- Job: one of two floor beams of a wheeled stand that lifts a patient. It joins a front and a rear castor and carries half the stand.
- Datum: the beam's rear end, distances forward.
- Castor pads, 76 x 76 mm, are welded underneath at 58 and 1205. Their upper faces lie 110 mm above the floor.
- The crossmember's pad, 160 long and 60 high, is welded to the inner side at 335, centred 145 above the floor.
- The crossmember brings 900 N down and 430 N m nose-down.
- Bought push-in plugs close the ends.
- Room: 1300 mm long, 100 wide.
- Clinic floors, wiped with disinfectant.
- 120 a year.

With the castors 1147 mm apart, the front one carries (900 x 0.277 + 430) / 1.147 = 592 N. That bends the beam by 515 N m just ahead of the crossmember.

I take S355 rectangular tube, 90 wide, 70 high, 2 mm wall, sawn to 1250 mm. Its section modulus is about 14,200 mm³, so the stress is 36 MPa. The thin wall keeps the beam near 6 kg.

The pads set the outside. With 5 mm corners, the underside has 80 mm of flat for the 76 mm castor pads, and the side has exactly the 60 mm that the crossmember's pad needs. With 2 mm fillets, the castor pads' welds then lie on flat metal. Those along the top and bottom of the crossmember's pad lie on the start of the corners, which fall away by 0.4 mm in that width; the weld fills this gap. The ends run 58 and 45 mm past the castor centres, so both pads are fully backed.

Four 5 mm vents are drilled in the outer face, in pairs at 120 and 965 mm. Nothing is bent or milled, and one piece serves left and right when turned over.

CAD program (CadQuery, mm):

```python
"""Side beam."""

import cadquery as cq

BEAM_W, BEAM_H, BEAM_WALL, BEAM_L = 90, 70, 2, 1250
BEAM_VENTS = [(x, z) for x in (120, 965) for z in (-22, 22)]
TUBE_R = 5


def rounded_bar(plane, width, height, length, radius):
    return (
        cq.Workplane(plane)
        .rect(width, height)
        .extrude(length)
        .edges("|X")
        .fillet(radius)
    )


def box_tube(plane, width, height, wall, length, radius=TUBE_R):
    outer = rounded_bar(plane, width, height, length, radius)
    inner = rounded_bar(
        plane, width - 2 * wall, height - 2 * wall, length, radius - wall
    )
    return outer.cut(inner)


result = (
    box_tube("YZ", BEAM_W, BEAM_H, BEAM_WALL, BEAM_L)
    .copyWorkplane(cq.Workplane("XZ", origin=(0, -BEAM_W / 2, 0)))
    .pushPoints(BEAM_VENTS)
    .circle(5 / 2)
    .cutBlind(-BEAM_WALL)
)
```
